The front wheel of a rubber track sits on a fixed axle that slides lengthwise to tension the track and is then locked. Datum: the side plate's outer face, outward positive.

- Side plate: 6 mm thick, slot 21.5 wide. Behind it is a 25 mm bracket with a 20.4 slot. Then come a 6 mm washer, bore 17, and an M16 × 1.5 nut at 160 N m.
- Between plate and bracket, in a pocket 16.3 deep in the bracket's face, the axle stands in a 16 mm sliding block with a Ø20 H8 bore. The M8 screw that draws the block crosses the axle's centre at -14.15, and must not touch it.
- Wheel bearings: bore 20, inner rings Ø27, from 25 to 37 and from 91 to 103, with a spacer of bore 21 between the rings. Then a 2 mm washer and an M16 × 1.5 nut. The wheel's face begins at 24.
- Load at 64: 2,400 N along the slot, or 1,550 N upward.
- A spanner must hold it. Mud; 300 a year.

A slot gives an axle little to lean on, so the clamped flange has to do the work. I make it Ø54, which leaves 16 mm of land on either side of the 21.5 slot, against a moment of 2,400 × 0.064 = 154 N m.

The spigot is Ø19.95 and 30 long. It passes plate, block and most of the bracket, and ends 1 mm short of the bracket's face, so the washer clamps the bracket. A Ø9 cross hole lets the M8 screw through without touching, so the screw pulls on the block and never bends the axle. The hole leaves about 139 mm², and the nut's 50 kN gives 360 MPa there. Tempered 42CrMo4 bears that.

On the wheel's side, the Ø19.98 journal starts at a Ø26 shoulder and sees 120 MPa. The collar has flats 27 across. The axle is turned, then milled and drilled, and zinc-plated.

The model, in CadQuery:

```python
"""Idler axle."""

from math import radians, tan
import cadquery as cq

FRAME_W = 360
PLATE_T = 6
PLATE_Y = FRAME_W / 2 + PLATE_T  # outer face of a side plate
TRACK_Y = 250
WHEEL_W = 80
BEARING_SUNK = 1
LEAD_IN = 0.5
JOURNAL_D, SPIGOT_D = 19.98, 19.95  # slide into the bearings and the sliding block
AXLE_FLANGE_T = 6
IDLER_FLANGE_D = 54  # bridges the slot, and stays down under both runs' pull in reverse
COLLAR_D, COLLAR_L = 32, 20
FLATS, FLATS_FROM = 27, 7  # for a spanner
SHOULDER_D = 26  # touches the inner ring only
AXLE_THREAD = 16
RELIEF_D, RELIEF_L, RELIEF_R = 13.7, 4, 1.5  # rounded thread relief
THREAD_CHAMFER = 1.5
CENTRE_D = 4  # 60 degree centre for the tailstock
CENTRE_DEPTH = CENTRE_D / 2 / tan(radians(30))
SHIM = (20, 28, 2)  # DIN 988 support washer
SHOULDER_Z = TRACK_Y - WHEEL_W / 2 + BEARING_SUNK - PLATE_Y
SHIM_Z = SHOULDER_Z + WHEEL_W - 2 * BEARING_SUNK
JOURNAL_END = SHIM_Z + SHIM[2] / 2
AXLE_END = JOURNAL_END + 22
BRACKET_T = 25
BLOCK_T = 16
POCKET_DEPTH = BLOCK_T + 0.3
TENSION_HOLE = 9
TENSION_Z = -PLATE_T - POCKET_DEPTH / 2  # along the idler axle
IDLER_SPIGOT = PLATE_T + BRACKET_T - 1
IDLER_TAIL = IDLER_SPIGOT + 30


def axle_end(step_d, step, tip):
    """Corners of an axle's threaded end, from the step before the relief to the tip (both as distances from z = 0)."""
    thread, relief, start = AXLE_THREAD / 2, RELIEF_D / 2, step + RELIEF_L
    return [
        (step_d / 2, step - LEAD_IN),
        (step_d / 2 - LEAD_IN, step),
        (relief, step),
        (relief, start - thread + relief),
        (thread, start),
        (thread, tip - THREAD_CHAMFER),
        (thread - THREAD_CHAMFER, tip),
    ]


def axle_outer(flange_d):
    """Corners of the wheel's side of an axle, from the flange to the tip."""
    return [
        (flange_d / 2, AXLE_FLANGE_T - LEAD_IN),
        (flange_d / 2 - LEAD_IN, AXLE_FLANGE_T),
        (COLLAR_D / 2, AXLE_FLANGE_T),
        (COLLAR_D / 2, COLLAR_L - LEAD_IN),
        (COLLAR_D / 2 - LEAD_IN, COLLAR_L),
        (SHOULDER_D / 2, COLLAR_L),
        (SHOULDER_D / 2, SHOULDER_Z),
        (JOURNAL_D / 2, SHOULDER_Z),
        *axle_end(JOURNAL_D, JOURNAL_END, AXLE_END),
    ]


def axle_inner(flange_d, spigot, tail):
    """Corners of the plate's side of an axle, from the flange to the tip, as distances from z = 0."""
    return [
        (flange_d / 2, -LEAD_IN),
        (flange_d / 2 - LEAD_IN, 0),
        (SPIGOT_D / 2, 0),
        *axle_end(SPIGOT_D, spigot, tail),
    ]


def axle(flange_d, spigot, tail):
    inner = [(r, -z) for r, z in reversed(axle_inner(flange_d, spigot, tail))]
    centre = [(CENTRE_D / 2, AXLE_END), (0, AXLE_END - CENTRE_DEPTH)]
    body = (
        cq.Workplane("XZ")
        .polyline([(0, -tail), *inner, *axle_outer(flange_d), *centre])
        .close()
        .revolve(360, (0, 0), (0, 1))
        .edges("%CIRCLE")
        .filter(lambda e: abs(e.radius() - RELIEF_D / 2) < 1e-4)
        .fillet(RELIEF_R)
    )
    flat_x = (FLATS + COLLAR_D) / 2
    flats = (
        cq.Workplane("XY", origin=(0, 0, FLATS_FROM))
        .pushPoints([(-flat_x, 0), (flat_x, 0)])
        .rect(COLLAR_D, 2 * COLLAR_D)
        .extrude(COLLAR_L - FLATS_FROM)
    )
    return body.cut(flats)


# the tension screw passes clear
tension_hole = (
    cq.Workplane("YZ")
    .center(0, TENSION_Z)
    .circle(TENSION_HOLE / 2)
    .extrude(SPIGOT_D, both=True)
)

result = axle(IDLER_FLANGE_D, IDLER_SPIGOT, IDLER_TAIL).cut(tension_hole)
```
